A drone's plug-on arm is held by two countersunk M4 screws (ISO 10642), and each needs a hard seat in the arm's wall, because the owner undoes them daily; at twelve an aircraft that makes 720 a year. The wall is a carbon tube over a bonded aluminium sleeve, from 32.5 to 36 mm radius about the arm's axis, and it can be drilled to suit within a sleeve land 14 mm wide. The seat also has to keep sleeve and tube from turning on each other and bear on the socket inside, the head may not stand out of the tube, and the two screws together hold a 1.2 kg arm against 3 g along its axis, about 35 N, in spray mist, while the joint's 80 mm fit takes the bending.

The 35 N is nothing for an M4 screw; wear and corrosion decide this piece. Aluminium against carbon fibre corrodes in the wet and a soft seat would be chewed by daily tightening, so I turn the bush from 303 stainless bar and part it off.

It is 3.15 mm high, from 32.5 to 35.65 mm radius, which is 0.35 mm short of the full wall. Its foot reaches the socket, so the screw clamps metal on metal instead of squeezing the bonded wall. Because it passes through both tube and sleeve, it also pins them at one angle.

The countersink is 90° and 9.16 mm wide at the top, which sinks the M4 head 0.1 mm below the bush's flat top. Under it 0.82 mm of plain 4.5 mm hole remains. An outside diameter of 10 mm leaves a 0.42 mm rim round the countersink and 2 mm of sleeve land on each side.

The missing 0.35 mm keeps the head inside the tube. The top is flat and the tube is round, so with a bush as high as the full 3.5 mm wall the 8.96 mm head would stand 0.18 mm proud to either side of the crown and the bush's rim 0.35 mm. At 3.15 mm the rim comes level with the tube's surface there, and the head's edge lies 0.17 mm inside it.

CAD program (CadQuery, mm):

```python
"""Lock bush. z = 0 is its foot, 32.5 mm from the arm's axis; z points outward."""

import cadquery as cq

ARM_D = 72
BUSH_D = 10
SPIGOT_D = 65
CLEAR = {2.5: 2.9, 3: 3.4, 4: 4.5, 5: 5.5}

CROWN_DROP = 0.35  # the round tube falls this far from its crown to the bush's rim
BUSH_H = (ARM_D - SPIGOT_D) / 2 - CROWN_DROP
BUSH_SINK = [(4.58, BUSH_H), (CLEAR[4] / 2, BUSH_H - 2.33), (CLEAR[4] / 2, 0)]  # countersink for ISO 10642 M4

result = (
    cq.Workplane("XZ")
    .polyline([*BUSH_SINK, (BUSH_D / 2, 0), (BUSH_D / 2, BUSH_H)])
    .close()
    .revolve(360, (0, 0), (0, 1))
)
```
